Design the landing leg that forms the lower half of each motor pod on a toy quadcopter; 400,000 are needed a year. With the datum on the floor under the rotor shaft and x outward along the arm, it joins the upper shell at z 31, where a 3.8 mm boss at x −19 ends at z 30.2, and butts against the arm's lower shell at x −24, flush with its underside at z 26.5; on the shaft's axis a 4.2 mm stem ends at z 10.6 and takes a 1.7 mm screw from below, with a cover's 1.2 mm strap clamped beneath it. That cover closes the outer side from about z 9 upward, over a motor of 8.5 mm diameter at x 8.1 that starts at z 15.6 and needs cooling air, and a flat 1 m drop puts about 70 N on the foot.

The landing force should go straight up to the stem rather than round the shell. A tube in the foot, 5.8 mm outside and 3.7 mm inside, does this: 70 N on 15.7 mm² is 4.5 MPa. The foot screw's head hides in the same tube, and a solid pad up to z 4 ties it to both walls.

Around it the leg is a hollow ABS shell with walls of about 1 mm, tapering down to a foot about 12 × 8 mm. It parts at the joint with the upper shell, and one slide forms the side window for the cover. The two ears beside the top of that window are cored from above to walls of 1 mm: solid ones would be about 4 mm thick at the joint, so they would sink on the outside and slow the moulding. The core is open toward the motor, and leaves the flank, a sloping floor over the window and a rib at the ear's inboard end. The tab on each ear stands on this rib and is 1 mm thick along the arm like it, as one of 2.2 mm would need a lump under it again.

A tongue runs inboard under the arm to the second screw, so that the leg is held at two points 19 mm apart. Two tabs stand 1.6 mm up inside the upper shell and take knocks from the side. Slots 1.2 to 1.7 mm wide, in the sole and under the arm, let air pass the motor.

CAD program (CadQuery, mm):

```python
"""Leg. The lower half of a pod: a hollow foot, open toward the cover, with a tongue that runs under the arm."""

import math
import cadquery as cq

SEAM = 31  # height of the joint between the upper and the lower mouldings
WALL = 1
GAP = 0.15  # between mouldings that meet edge to edge
DRAFT = 0.8  # of bosses, ribs and cored holes
CLEAR_D = 2
WELL_D = 3.7
CUP_D, CUP_DEPTH, WELL_FLOOR = 4, 0.8, 1.2  # each boss stands in a cup, which locates it
ARM_BOTTOM, POD_TOP = 26.5, 41
ARM_ROOT, ARM_END = -108, -24  # the lower frame ends where the leg's tongue begins
ARM_AT_TOP = [(ARM_ROOT, 7.2), (-26, 5.5), (-18, 5.5), (-12, 6.5), (-6.5, 9.6), (0, 11.6), (8.1, 8.1), (11.3, 0)]
ARM_AT_SEAM = [(ARM_ROOT, 8.4), (-26, 6.9), (-18, 7.2), (-12, 8.9), (-6, 11.7), (0, 13.1), (11, 11.6), (15, 0)]
ARM_AT_BOTTOM = [(ARM_ROOT, 7.2), (-26, 5.4), (-18, 5.6), (-12, 7.1), (-6, 10.2), (0, 11.7), (9, 9.8), (13.5, 0)]
EAR_FACET = [(11.4, 8.9, SEAM), (8.2, 12.5, SEAM), (8.4, 8.7, 39.3)]
LEG_SCREW_X = -19
FOOT_PAD = 4
LEG_LEVELS = {0: [(-5.8, 0), (-5.4, 2.2), (-4.4, 3.5), (-2.8, 4.2), (1, 4.1), (4, 3.7), (6, 2.4), (6.4, 0)],
              16: [(-8.5, 0), (-7.9, 3.3), (-5.9, 5.6), (-3.8, 7.9), (1.6, 8.1), (8.6, 6.4), (12.9, 3.8), (13.6, 0)],
              28: [(-10.6, 0), (-9.9, 4.4), (-7.3, 7.8), (-4.6, 10.9), (2, 11.8), (12, 8.6), (18, 4.8), (19, 0)]}  # the flanks sweep out into the pod
WINDOW = [(4.4, 9.2), (40, 6.4), (40, 40.3), (8.4, 39.3), (11.3, 31.2), (11, 30.9), (7.8, 30.9), (1.4, 26.5)]  # the room of a pod cover, from the side
EAR_INSIDE = 8.8
EAR_CORE = [(1.46, 27.94), (7.8, 32.3), (1.4, 32.3)]  # from the side; it leaves a floor over the window, and a rib under the tab
STRAP_Z = 9.4
LEG_TAB = ((0.4, 1.4), (10.4, 14), 1.6)
POD_VENTS = [(-14.9, 1.5, 8.4), (-12.3, 1.7, 9), (-4.1, 1.2, 3.2), (4.3, 1.6, 4.2)]  # x, width and length of the slots under the arm and in the sole
TAPER = math.tan(math.radians(DRAFT))


def both_flanks(half):
    """A whole outline from its half at +y."""
    return [*((x, -y) for x, y in half), *(p for p in reversed(half) if p[1])]


def shrunk(points, by, smooth=False):
    """An anticlockwise outline moved inward."""
    corners = [cq.Vector(*p) for p in points]
    out = []
    for before, here, after in zip(corners[-1:] + corners, corners, corners[1:] + corners[:1]):
        first, second = (cq.Vector(0, 0, 1).cross(v).normalized() for v in (here - before, after - here))
        way = (first + second).normalized() if smooth else (first + second) * (1 / (1 + first.dot(second)))
        out.append((here + way * by).toTuple()[:2])
    return out


def lofted(outlines, ruled=False):
    return cq.Workplane(obj=cq.Solid.makeLoft(outlines, ruled))


def across(points, half):
    """A side outline (x, z), drawn out both ways along y."""
    return cq.Workplane("XZ").polyline(points).close().extrude(half, both=True)


def slab(x, y, z):
    """A block between two values of each coordinate."""
    return cq.Workplane("XY", origin=(x[0], y[0], z[0])).box(x[1] - x[0], y[1] - y[0], z[1] - z[0], centered=False)


def drafted(x, y, tip, root):
    """A rib or pocket of the sizes x and y at the height tip, which widens toward the height root."""
    length, width, more = abs(x[1] - x[0]), abs(y[1] - y[0]), 2 * TAPER * abs(root - tip)
    return (
        cq.Workplane("XY", origin=(sum(x) / 2, sum(y) / 2, tip))
        .rect(length, width)
        .workplane(offset=root - tip)
        .rect(length + more, width + more)
        .loft(ruled=True)
    )


def turned(profile, at=(0, 0)):
    """A profile (radius, z) revolved about an upright axis."""
    return cq.Workplane("XZ", origin=(*at, 0)).polyline(profile).close().revolve(360, (0, 0, 0), (0, 1, 0))


def post(at, d, tip, root):
    """A boss or core pin of diameter d at the height tip, which widens toward the height root."""
    return turned([(0, tip), (d / 2, tip), (d / 2 + TAPER * abs(root - tip), root), (0, root)], at)


def well_boss(at, outside, top):
    return post(at, CUP_D + 1.8, top, outside + WALL / 2)


def well(at, outside, top):
    """A sunk seat for a screw's head, and above it the cup for the boss that the screw goes into."""
    seat, cup = top - CUP_DEPTH - WELL_FLOOR, top - CUP_DEPTH
    return turned([(0, outside - 1), (WELL_D / 2 + TAPER * (seat - outside + 1), outside - 1), (WELL_D / 2, seat), (CLEAR_D / 2, seat), (CLEAR_D / 2, cup),
                   (CUP_D / 2 - 0.05, cup), (CUP_D / 2 + 0.1, top), (0, top)], at)


def trimmed(body, facet):
    """The body cut back to a plane through three points, and to its mirror image."""
    a, b, c = (cq.Vector(*p) for p in facet)
    beyond = cq.Workplane(cq.Plane(a, normal=(b - a).cross(c - a))).rect(200, 200).extrude(50)
    return body.cut(beyond).cut(beyond.mirror("XZ"))


def arm_outline(half, z, inset):
    """Straight flanks that flow into the round of the pod."""
    root = [cq.Vector(ARM_ROOT, side * (half[0][1] - inset), z) for side in (-1, 1)]
    curve = [cq.Vector(x, y, z) for x, y in shrunk(both_flanks(half), inset, smooth=True)[1:-1]]
    ways = [(curve[0] - root[0]).normalized() * 8, (root[1] - curve[-1]).normalized() * 8]
    pod = cq.Edge.makeSpline(curve, tangents=ways, parameters=list(range(len(curve))), scale=False)
    return cq.Wire.assembleEdges([cq.Edge.makeLine(root[0], curve[0]), pod, cq.Edge.makeLine(curve[-1], root[1]), cq.Edge.makeLine(root[1], root[0])])


def upper_arm(inset=0.0):
    """The flanks of an arm with its pod, above the seam."""
    return lofted([arm_outline(ARM_AT_SEAM, SEAM, inset), arm_outline(ARM_AT_TOP, POD_TOP + 0.2, inset)], ruled=True)


def lower_arm(inset=0.0):
    """An arm with the flare of its pod, below the seam."""
    body = lofted([arm_outline(ARM_AT_BOTTOM, ARM_BOTTOM, 1.05 * inset), arm_outline(ARM_AT_SEAM, SEAM, 1.05 * inset)], ruled=True)
    return body.intersect(slab((-120, 40), (-40, 40), (ARM_BOTTOM + inset, 50))) if inset else body


def leg_outline(half, z, inset):
    points = shrunk(both_flanks(half), inset, smooth=True)
    return cq.Wire.assembleEdges([cq.Edge.makeSpline([cq.Vector(x, y, z) for x, y in points], periodic=True, parameters=list(range(len(points) + 1)))])


def leg_body(inset=0.0):
    """The tapering leg with the underside of the pod and the tongue under the arm."""
    shank = lofted([leg_outline(half, z, 1.05 * inset) for z, half in LEG_LEVELS.items()])
    if inset:
        shank = shank.intersect(slab((-40, 40), (-40, 40), (1.3 * inset, 50)))
    flare = lower_arm(inset).intersect(slab((ARM_END - inset, 40), (-40, 40), (0, 50)))
    return shank.union(flare)


def slot(length, width, z, high, at=(0, 0), turn=0):
    """A round-ended upright prism, which widens away from z."""
    more = 2 * TAPER * abs(high)
    return (
        cq.Workplane("XY", origin=(*at, z))
        .slot2D(length, width, turn)
        .workplane(offset=high)
        .slot2D(length + more, width + more, turn)
        .loft(ruled=True)
    )


leg = trimmed(leg_body(), EAR_FACET).faces("<Z").edges().fillet(0.6)

# the ears are cored from above, so that no wall is much over 1 mm
hollow = leg_body(WALL)
for side in (1, -1):
    ear = drafted((WINDOW[-1][0] - WALL, 20), (side * EAR_INSIDE, side * 16), SEAM + 1, 20).cut(across(EAR_CORE, 20))
    hollow = hollow.cut(ear)
leg = leg.cut(hollow).cut(across(shrunk(WINDOW, -GAP), 30))

# screw wells in the tongue and in the foot, where a pad ties the well to both walls
pad = drafted((-2.2, 2.2), (-6, 6), FOOT_PAD, WALL / 2).intersect(leg_body(WALL / 2))
leg = (
    leg.union(well_boss((LEG_SCREW_X, 0), ARM_BOTTOM, SEAM))
    .union(well_boss((0, 0), 0, STRAP_Z))
    .union(pad)
    .cut(well((LEG_SCREW_X, 0), ARM_BOTTOM, SEAM))
    .cut(well((0, 0), 0, STRAP_Z + CUP_DEPTH))
)

# air goes through the leg, past the motor, by slots in the sole and under the arm
for x, width, length in POD_VENTS:
    leg = leg.cut(slot(length, width, ARM_BOTTOM + 1.5 if x < LEG_LEVELS[0][0][0] else FOOT_PAD, -6, (x, 0), 90))

# two tabs stand inside the upper frame and take knocks from the side
x, y, high = LEG_TAB
tab = slab(x, y, (SEAM, SEAM + high)).intersect(upper_arm(WALL + GAP))
result = leg.union(tab).union(tab.mirror("XZ"))
```
